Inside a delivery robot's locked cabinet, each shelf carries two medicine trays of 400 × 300 × 100 mm side by side, 150 N in all, and must keep them from sliding off as the robot brakes and turns. Take the cabinet's centre as zero, x across and y along: the end walls are at y ±335 mm, each with a 30 mm angle, from x −180 to 180 mm, whose flat top carries the shelf, with rivet places at x ±150, y ±313.5 mm. Staff lift the trays in over the long edge on the door side, where the wall is at x −230 mm and a tube on the closed door reaches in to x −227 mm; on the other side the shelf must end before x 195 mm. The bolts that hold the cabinet down, with 16 mm washers, are dropped in from above at x −203, y −308 and 303 mm, after the shelf is in. 400 shelves a year.

The shelf spans 610 mm between the angles, and the trays need an edge to stop them. Two bent lips do both jobs.

It is 2 mm 5052-H32 aluminium, which bends well and keeps the cabinet light, laser cut, bent and powder coated. It is 416 mm across and 644 mm long. Between the lips 412 mm remain for a 400 mm tray. The lip on the door side is 20 mm high, so that trays lift over it easily, and the far one is 30 mm.

Under 150 N spread evenly, a flat sheet would sag about 23 mm. With half the load on each lip, the lower one sags about 0.7 mm and sees 24 N/mm², the higher one 0.2 mm and 10 N/mm². The angles end 44 mm short of the lower lip, so the flat sheet alone carries its ends: 37.5 N on that arm, over some 40 mm of sheet beside the bolt hole, makes about 60 N/mm² and lets this lip down nearly 1 mm more. The thin sheet dips about 2.5 mm more between the lips, so its middle sags about 3.5 mm. That does the trays no harm, and the alloy yields only at about 160 N/mm².

Four 4.1 mm holes take the rivets into the angles. Two 18 mm holes on the door side let the bolts and their 16 mm washers through; plugs close them afterwards.

The model, in build123d:

```python
"""Goods shelf."""

from build123d import *

PLATE = 3
SHEET = 2
RIVET_HOLE = 4.1
CASTER_X = 203
FRONT_Y = 303
REAR_Y = -308
CORNERS = [(CASTER_X, REAR_Y), (-CASTER_X, REAR_Y), (CASTER_X, FRONT_Y), (-CASTER_X, FRONT_Y)]
CAB_Y = 340
WALL_Y = CAB_Y - PLATE
INSIDE_Y = WALL_Y - SHEET
GOODS_X = (-224, 192)
GOODS_Y = 322
GOODS_LIPS = (20, 30)
DRIVER_HOLE = 18  # over the deck bolts
RUNNER_RIVET_X = 150
RUNNER_RIVET_IN = 21.5
Z = Vector(0, 0, 1)
ADD, CUT = Mode.ADD, Mode.SUBTRACT
SIDES = (1, -1)


def at_y(y):
    return Plane.XZ.offset(-y)


def at_z(z):
    return Plane.XY.offset(z)


def grid(pitch, middle=(0, 0)):
    """The corners of a hole pattern; a pitch of 0 gives a pair."""
    return sorted({(middle[0] + a * pitch[0] / 2, middle[1] + b * pitch[1] / 2) for a in SIDES for b in SIDES})


def grow(sketch, plane, depth, mode):
    extrude(sketch, amount=depth, dir=tuple(map(abs, plane.z_dir)), mode=mode)


def pins(plane, points, d, depth, mode=ADD):
    with BuildSketch(plane) as circles:
        with Locations(*points):
            Circle(d / 2)
    grow(circles.sketch, plane, depth, mode)


def holes(plane, points, d, depth):
    pins(plane, points, d, depth, CUT)


def bent_line(points, radii):
    start = points[0]
    for before, corner, after, r in zip(points, points[1:], points[2:], radii):
        a, b = (corner - before).normalized(), (after - corner).normalized()
        setback = r * a.cross(b).length / (1 + a.dot(b))
        Line(start, corner - a * setback)
        start = corner + b * setback
        TangentArc(corner - a * setback, start, tangent=a)
    Line(start, points[-1])


def folded(plane, path, t, depth, inside=None):
    """A bent strip. The metal lies to the left of the path; the usual inside radius is one thickness."""
    inside = inside or t
    near = [Vector(p) for p in path]
    left = [Z.cross(b - a).normalized() for a, b in zip(near, near[1:])]
    far = [p + (a + b) * (t / (1 + a.dot(b))) for p, a, b in zip(near, left[:1] + left, left + left[-1:])]
    radii = [inside + t if a.cross(b).Z > 0 else inside for a, b in zip(left, left[1:])]
    with BuildSketch(plane) as section:
        with BuildLine():
            bent_line(near, radii)
            bent_line(far, [2 * inside + t - r for r in radii])
            Line(near[0], far[0])
            Line(near[-1], far[-1])
        make_face()
    grow(section.sketch, plane, depth, ADD)


def goods_rivets():
    return grid((2 * RUNNER_RIVET_X, 2 * (INSIDE_Y - RUNNER_RIVET_IN)))


with BuildPart() as shelf:
    folded(at_y(-GOODS_Y), [(GOODS_X[0], GOODS_LIPS[0]), (GOODS_X[0], 0), (GOODS_X[1], 0), (GOODS_X[1], GOODS_LIPS[1])], SHEET, 2 * GOODS_Y)
    holes(at_z(0), CORNERS[1::2], DRIVER_HOLE, SHEET)
    holes(at_z(0), goods_rivets(), RIVET_HOLE, SHEET)

result = shelf.part
```
